Needed: the landing for the upper end of a drop-out fuse holder, 3,000 a year, for outdoor use without maintenance.

- Datum: middle of the post head's top; x away from the hinge, z up.
- It mounts on a lug 48 mm wide and 28 mm high, by one M8 bolt along x at z = 19 mm. Contact strip and terminal bar lie between, up to x = 9 mm.
- The holder's cross bar, 6 mm across and 55 mm long, comes down and must stop with its centre at x = -16, z = 107 mm. A closing push can reach 200 N.
- Under the bar hangs a guide 47 mm wide and 26 mm deep, which must enter freely.
- A contact spring pushes towards +x with about 107 N, on an M5 pin at z = 92 mm.
- The part mustn't turn on its bolt.

The bar needs two edges to land on, with a free space between them and a wall behind for the spring. That is a channel, open towards the hinge: 2.5 mm S355, laser-cut, bent and galvanised.

It is 54 mm wide outside and 49 mm inside, which leaves the 47 mm guide 1 mm on each side. The sides' upper edges form a level seat at z = 104 mm, half a bar's diameter below the required centre. At the bottom the same sides stand astride the 48 mm lug with 0.5 mm of play each, so one bolt is enough and the hood can't turn.

The sides deepen from the root towards the seat. At the lug's top the spring's moment is 107 N x 64 mm = 6.8 N·m. The two sides are about 24 mm deep there, so the stress is only about 15 MPa. The back wall has an 8.5 mm hole for the bolt and 5.5 mm for the spring's pin.

The model, in CadQuery:

```python
"""Hood."""

import math

import cadquery as cq


M5_HOLE = 5.5
M8_HOLE = 8.5
HOOD_W, HOOD_T, HOOD_BACK, HOOD_FROM, HOOD_TO, HOOD_SEAT = 54, 2.5, 11.5, 8, 130, 104
HOOD_BOLT_Z = 19
LATCH_GUIDE = 92
HOOD_HOLES = ((HOOD_BOLT_Z, M8_HOLE), (LATCH_GUIDE, M5_HOLE))
KEEL = 26

side = HOOD_W / 2
edge = HOOD_BACK - 2 * HOOD_T


def hood_side():
    heel, belly, horn, seat = (-8, HOOD_FROM), (-23, HOOD_SEAT - KEEL), (-26, HOOD_SEAT), (-12, HOOD_SEAT)
    up = (cq.Vector(*horn) - cq.Vector(*belly)).normalized()
    down = (cq.Vector(*heel) - cq.Vector(*belly)).normalized()
    reach = 100 * math.tan((math.pi - up.getAngle(down)) / 2)
    belly_top = cq.Vector(*belly) + up * reach
    belly_bottom = cq.Vector(*belly) + down * reach
    plate = (
        cq.Workplane("XZ", origin=(0, side, 0))
        .moveTo(*seat)
        .lineTo(*horn)
        .lineTo(belly_top.x, belly_top.y)
        .tangentArcPoint((belly_bottom.x, belly_bottom.y), relative=False)
        .lineTo(*heel)
        .lineTo(edge, HOOD_FROM)
        .lineTo(edge, HOOD_TO)
        .radiusArc(seat, 45)
        .close()
        .extrude(HOOD_T)
    )
    for (x, z), radius in ((heel, 1.5), (horn, 1.5), (seat, 3)):
        corner = cq.selectors.NearestToPointSelector((x, side - HOOD_T / 2, z))
        plate = plate.edges("|Y").edges(corner).fillet(radius)
    return plate


# The back with its two bends. Inner radius = thickness.
back = (
    cq.Workplane("XY", origin=(0, 0, HOOD_FROM))
    .moveTo(edge, -side)
    .radiusArc((HOOD_BACK, -side + 2 * HOOD_T), -2 * HOOD_T)
    .lineTo(HOOD_BACK, side - 2 * HOOD_T)
    .radiusArc((edge, side), -2 * HOOD_T)
    .lineTo(edge, side - HOOD_T)
    .radiusArc((HOOD_BACK - HOOD_T, side - 2 * HOOD_T), HOOD_T)
    .lineTo(HOOD_BACK - HOOD_T, -side + 2 * HOOD_T)
    .radiusArc((edge, -side + HOOD_T), HOOD_T)
    .close()
    .extrude(HOOD_TO - HOOD_FROM)
)

plate = hood_side()
hood = back.union(plate).union(plate.mirror("XZ"))
for z, d in HOOD_HOLES:
    hood = hood.cut(cq.Workplane("YZ", origin=(HOOD_BACK, 0, z)).circle(d / 2).extrude(-HOOD_T))

result = hood
```
